Please design the fixed housing of a robot arm's joint drive. It holds the gear, carries the output bearing and passes the joint's torque to the arm link: 40 Nm rated, 87 Nm peak, with up to 87 Nm of bending. The controller must read that torque here, through a bonded foil gauge band 3.4 mm wide.

z runs along the axis toward the output.
- Bearing inner ring: 60 mm bore, z = 5 to 10, held by an M59 × 0.75 nut that ends at 14.5.
- Shaft seal: 35 × 42 × 4 mm, flush at 14.5.
- Turning gear cup: 51 mm, up to z = 8.
- Fixed gear ring: 70 mm, z = −18.5 to −11, with twelve M3 holes on 62 mm.
- Motor flange: 70 mm, down to −21.5.
- Link land: 6 mm wide, 75.4 mm bore, centred at −32, sloping at 30° on its output side; a 5 mm key sets its angle.
- Turning output parts: 66 mm bore, from −1.5 upward.

Yearly need: 80.

Nearly every interface is concentric, so I turn the housing from 7075-T6 bar and leave only slits, notch and holes for the mill.

To measure torque, the wall between gear ring and link shrinks to four webs, 4 mm long and 1.2 mm thick. Each is about 10.7 mm wide at a radius of 36 mm, so 40 Nm gives 40,000 / (36.1 × 4 × 12.8) = 22 MPa of shear. That strains the gauges well and leaves ample strength at 87 Nm. Behind the webs the bore opens from 70 to 71 mm, so that the gear ring and motor flange cannot bridge them. A 4 mm hole leads the gauge's tail inside.

The gear ring centres in 3.5 mm of 70 mm bore. The nose carries the bearing on 60 mm, then the nut's thread. The link groove lies behind the webs, so all the joint's torque crosses them. A 5 mm notch through both ribs takes the key.

The part in FreeCAD (millimetres):

```python
"""Gear housing large."""

import math
import FreeCAD as App
import Part
from FreeCAD import Vector

seat = 75
waist = 75
rib = 2
groove_z = -32
main = 60
main_z = 5
nose_z = 14.5
seal = (35, 42, 4)
cup = 51
ring = 70
ring_z = (-18.5, -11)
ring_circle = 62
ring_screws = 12
ring_screw = 3
ring_screw_pitch = 0.5
flange = 3
web = 1.2
web_z = -18.5
slit = 29
key = 5
LAND = 6
RIB_W = 2.5
KEY_LENGTH = 10
KEY_LIFT = 0.1
WEDGE_ANGLE = 30
WEDGE_INSET = 0.8
WEB_LENGTH = 4
GAUGE_HOLE = 4
SPANNER_Z = -1.5
GAUGE_ANGLE = 210
Z = Vector(0, 0, 1)


def profile(*corners):
    """The half section of a turned piece from (diameter, z); a third number chamfers that corner."""
    points = []
    for k, (d, z, *edge) in enumerate(corners):
        here = Vector(d / 2, 0, z)
        beside = [Vector(c[0] / 2, 0, c[1]) for c in (corners[k - 1], corners[(k + 1) % len(corners)])]
        points += [here + (p - here).normalize() * edge[0] for p in beside] if edge else [here]
    return Part.Face(Part.makePolygon(points + [points[0]]))


def barrel(d, start, end):
    way = end - start
    return Part.makeCylinder(d / 2, way.Length, start, way)


def circle_of(d, count, start=0):
    return [(d / 2 * math.cos(a), d / 2 * math.sin(a)) for a in (math.radians(start + 360 * k / count) for k in range(count))]


def wedge_drop(outer, inner):
    return (outer - inner) / 2 * math.tan(math.radians(WEDGE_ANGLE))


def groove(seat_d, rib, z):
    """Corners of a ring groove between two ribs, toward +z; the upper flank slopes."""
    half, end, top = LAND / 2, LAND / 2 + RIB_W, seat_d + 2 * rib
    slope = [(d, z + half - wedge_drop(top - WEDGE_INSET, d)) for d in (seat_d, top)]
    return [(top, z - end, 0.3), (top, z - half, 0.3), (seat_d, z - half), *slope, (top, z + end)]


def gear_housing_section():
    nose, z, front, shoulder, low, high = main, main_z, ring_z[1], SPANNER_Z - 0.5, web_z, web_z + WEB_LENGTH
    web_d = ring + 1 + 2 * web
    return profile(*groove(seat, rib, groove_z), (waist, groove_z + 5.5), (waist, low), (web_d, low), (web_d, high), (waist, high),
                   (waist, shoulder, 0.5), (nose + 3.5, shoulder), (nose + 3.5, z),
                   (nose, z), (nose, z + 4.7), (nose - 2.4, z + 4.7), (nose - 2.4, z + 6), (nose - 1, z + 6), (nose - 1, nose_z, 0.5),
                   (seal[1], nose_z, 0.4), (seal[1], nose_z - seal[2]), (seal[0] + 3, nose_z - seal[2]), (seal[0] + 3, z + 4),
                   (cup + 2.5, z + 4), (cup + 2.5, front), (ring, front), (ring, high, 0.3), (ring + 1, high),
                   (ring + 1, groove_z - 5.5, 0.3))


# Between gear and link the torque passes four thin shear webs, which carry the gauges: 22 MPa at 40 N m.
# Their full bridge cancels the arm's bending. Behind them the bore stands 0.5 clear of gear and motor, so that nothing bridges them
housing = gear_housing_section().revolve(Vector(0, 0, 0), Z, 360)
window = Part.makeBox(waist / 2 + 1 - slit, 2 * slit - 2, WEB_LENGTH, Vector(slit, 1 - slit, web_z))
for k in range(4):
    housing = housing.cut(window.rotated(Vector(0, 0, 0), Z, 90 * k))

# The gauges' tail goes in here, behind the motor's flange.
gauge_z = ring_z[0] - flange - GAUGE_HOLE / 2
outer = Vector(*circle_of(waist + 2 * rib, 1, GAUGE_ANGLE)[0], gauge_z)
inner = Vector(*circle_of(waist + 2 * rib - 2 * (rib + 3), 1, GAUGE_ANGLE)[0], gauge_z)
housing = housing.cut(barrel(GAUGE_HOLE, outer, inner))

# Tapped holes for the ring's screws
depth = 2 * ring_screw + 0.2
for d, length in ((ring_screw, depth), (ring_screw - ring_screw_pitch, depth + 2 * ring_screw_pitch)):
    for x, y in circle_of(ring_circle, ring_screws, 180 / ring_screws):
        housing = housing.cut(Part.makeCylinder(d / 2, length, Vector(x, y, ring_z[1])))

# The key lies across both ribs of the groove
housing = housing.cut(Part.makeBox(key, rib, 2 * KEY_LENGTH, Vector(-key / 2, seat / 2 + KEY_LIFT, groove_z - KEY_LENGTH)))

result = housing.removeSplitter()
Part.show(result)
```
